- One half of the box that contains and cools the arc at a 480 V, 400 A switching contact. The halves meet at x = 0, the pole's middle.
- Datum: contact shaft axis y = z = 0, +z to the front.
- Contact blades swing in from the shaft's side, within x ±11 and 73 mm radius.
- Nine steel plates, 1.5 mm thick and 29.6 wide, stand radially from −6° to 38° in steps of 5.5°. Their straight sides run from radius 62 to 87.
- Base at z −37, with a 4.2 mm screw at x 22.5, y 100. A live bar's face lies at z −34.
- Cover at z 73; its M5 screw at x 0, y 102 needs a captive nut (8 × 4.7 mm), shielded from the arc.
- The other half has a recess there, 14.2 wide, 4.9 deep, from z 56.9 up.
- Room: a cable lug starts at y 126; poles are 57.15 apart.
- Hot gas must escape away from the shaft.
- 18,000 a year, six per switch.

The wall faces an arc on one side and the next pole on the other. BMC, a glass-filled thermoset, insulates and doesn't melt; it is compression moulded, which suits 18,000 a year.

Splitting the box at the pole's middle lets the plates be laid in before it is riveted shut. The side wall is 4.5 mm thick, and 12.5 mm from the middle, so it clears the blades by 1.5 mm. Nine grooves, 2.4 mm deep and 1.7 mm wide, hold the plates by their edges.

Four louvres, 5.5 mm high at the joint, open at the end farthest from the shaft and let the gas out there.

The cover's nut would lie right on the joint. A tenon, 14 mm wide and 4.8 mm long, therefore reaches round it into the other half's recess, so that no straight seam leads from the arc to the nut. A slotted ear reaches down to the base for the fixing screw.

Walls have 0.6° of draft; room and louvres have 3.5°, because the mould halves shut on each other there.

The model, in build123d:

```python
"""Right chute half. A tenon with a T-slot holds the cover screw's nut, so that no seam leads straight from the arc to it."""

from math import cos, radians, sin
from build123d import *

RIB_DRAFT = 0.6
SHUT_DRAFT = 3.5  # of the edges of side openings, where the halves of a mould shut on each other
PLAY = 0.2
CLEAR = {3: 3.4, 4: 4.5, 5: 5.5, 6: 6.6, 8: 8.4}


def polar(radius, angle, centre=(0, 0)):
    return centre[0] + radius * cos(radians(angle)), centre[1] + radius * sin(radians(angle))


SHAFT_Z = 94
BASE_TOP = 57
CHUTE_HALF, CHUTE_ROOM_HALF = 17, 12.5
CHUTE_OUTLINE = [(45, -34), (124, -34), (124, 6), (111, 73), (45, 73)]
CHUTE_ROOM = [(40, -40), (111, -40), (111, -20), (120, -20), (120, 5.5), (111, 51), (89, 51), (80, 69), (58, 69), (58, 61), (40, 61)]
LOUVRES, LOUVRE = [(118, z) for z in (16, 26, 36, 46)], (20, 5.5, 10.5)
CHUTE_RIVETS, RIVET_HOLE = [(51.5, 67), (117.5, -27)], 3.5
CHUTE_NUT_Z, CHUTE_SCREW_FLOOR, CHUTE_NUT_POCKET = 63, 60, (8.4, 5.1, 4.8)
TENON_W, TENON_Z = 14, (57, CHUTE_OUTLINE[-1][1])  # it wraps the cover's nut, which is 15 from the arc's room along the seam
EAR_X, EAR_Y, EAR_ROOT, EAR = 22.5, 100, 16.5, (11, 16, 7.5)
SPLITTER_T, SPLITTER_R = 1.5, 62
SPLITTER_ANGLES = [-6 + 5.5 * k for k in range(9)]
SPLITTER_W = 29.6
SPLITTER_TAB = 25
COVER_SCREW_Y = 102
NUT = {4: (7, 3.2), 5: (8, 4.7), 8: (13, 6.8)}
CUT = Mode.SUBTRACT


def level(z):
    return Plane.XY.offset(z)


def side(x):
    """Sketch in (y, z); it extrudes toward +x."""
    return Plane.YZ.offset(x)


def middle(pair):
    return sum(pair) / 2


def span(pair):
    return pair[1] - pair[0]


def profile(points, radius=0, mode=Mode.ADD):
    """Sketch a polygon with round corners; a point's third number is its own radius."""
    with BuildSketch(mode=Mode.PRIVATE) as sketch:
        Polygon(*(p[:2] for p in points), align=None)
        for point in points:
            if corner := point[2] if len(point) > 2 else radius:
                fillet(sketch.vertices().sort_by_distance((*point[:2], 0))[0], corner)
    add(sketch.sketch, mode=mode)


def circles(points, diameter, mode=Mode.ADD):
    with Locations(*points):
        Circle(diameter / 2, mode=mode)


def drafted_prism(face, length, angle):
    way = face.normal_at() * length
    prism = Solid.extrude(face, way)
    walls = [wall for wall in prism.faces() if abs(wall.normal_at().dot(way)) < 1e-6]
    return prism.draft(walls, Plane(face.center(), z_dir=way), angle)


def drafted(piece, length, angle, mode=Mode.ADD):
    """Extrude the piece's last sketch with its walls leaning in."""
    add([drafted_prism(face, length, angle) for face in piece.pending_faces], mode=mode)
    piece.pending_faces, piece.pending_face_planes = [], []


def rounds(plane, points, diameter, length, mode=Mode.ADD, taper=0, both=False):
    """Bosses, or with CUT holes, from a plane."""
    with BuildSketch(plane, mode=Mode.PRIVATE) as sketch:
        circles(points, diameter)
    if taper:
        add([drafted_prism(face, length, taper) for face in sketch.sketch.faces()], mode=mode)
    else:
        extrude(sketch.sketch, length, both=both, mode=mode)


def chute_room():
    with BuildPart(mode=Mode.PRIVATE) as room:
        with BuildSketch(side(0)):
            profile(CHUTE_ROOM, 1.5)
        drafted(room, CHUTE_ROOM_HALF, SHUT_DRAFT)
    return room.part


def chute_louvres():
    with BuildPart(mode=Mode.PRIVATE) as louvres:
        with BuildSketch(side(0)), Locations(*LOUVRES):
            Rectangle(*LOUVRE[:2])
        drafted(louvres, LOUVRE[2], SHUT_DRAFT)
    return louvres.part


def chute_screw_slot():
    reach, top = CHUTE_NUT_POCKET[2], TENON_Z[1]
    with BuildPart(mode=Mode.PRIVATE) as slot:
        with BuildSketch(side(-reach)), Locations((COVER_SCREW_Y, top)):
            Rectangle(CLEAR[5], 2 * (top - CHUTE_SCREW_FLOOR))
        drafted(slot, reach + CLEAR[5] / 2, RIB_DRAFT)
    return slot.part


def chute_shell():
    ear_reach, ear_w, ear_h = EAR
    foot, room, louvres = BASE_TOP - SHAFT_Z, chute_room(), chute_louvres()
    with BuildPart() as half:
        with BuildSketch(side(0)):
            profile(CHUTE_OUTLINE, 2)
        drafted(half, CHUTE_HALF, RIB_DRAFT)
        add(room, mode=CUT)
        add(louvres, mode=CUT)
        # Grooves for the splitter plates
        with BuildSketch(side(CHUTE_ROOM_HALF)):
            for angle in SPLITTER_ANGLES:
                with Locations(polar(SPLITTER_R + SPLITTER_TAB / 2, angle)):
                    Rectangle(SPLITTER_TAB + PLAY, SPLITTER_T + PLAY, rotation=angle)
        extrude(amount=(SPLITTER_W + PLAY) / 2 - CHUTE_ROOM_HALF, mode=CUT)
        rounds(side(0), CHUTE_RIVETS, RIVET_HOLE, CHUTE_HALF, CUT, RIB_DRAFT)
        # Slotted ear
        with BuildSketch(side(EAR_ROOT)), Locations((EAR_Y, foot + ear_h / 2)):
            Rectangle(ear_w, ear_h)
        drafted(half, ear_reach, RIB_DRAFT)
        with BuildSketch(level(foot)):
            circles([(EAR_X, EAR_Y)], CLEAR[4])
            profile([(x, EAR_Y + way * w / 2) for x, w, way in ((EAR_X, CLEAR[4], -1), (EAR_X + ear_h, CLEAR[5], -1), (EAR_X + ear_h, CLEAR[5], 1), (EAR_X, CLEAR[4], 1))])
        extrude(amount=ear_h, mode=CUT)
    return half.part


shell, slot, (nut_w, nut_h, reach) = chute_shell(), chute_screw_slot(), CHUTE_NUT_POCKET
with BuildPart() as half:
    add(shell)
    with BuildSketch(side(0)), Locations((COVER_SCREW_Y, middle(TENON_Z))):
        Rectangle(TENON_W, span(TENON_Z))
    drafted(half, -reach, RIB_DRAFT)
    with BuildSketch(side(-reach)), Locations((COVER_SCREW_Y, CHUTE_NUT_Z + NUT[5][1] - nut_h / 2 + PLAY / 2)):
        Rectangle(nut_w, nut_h)
    drafted(half, 2 * reach, RIB_DRAFT, CUT)
    add(slot, mode=CUT)

result = half.part
```
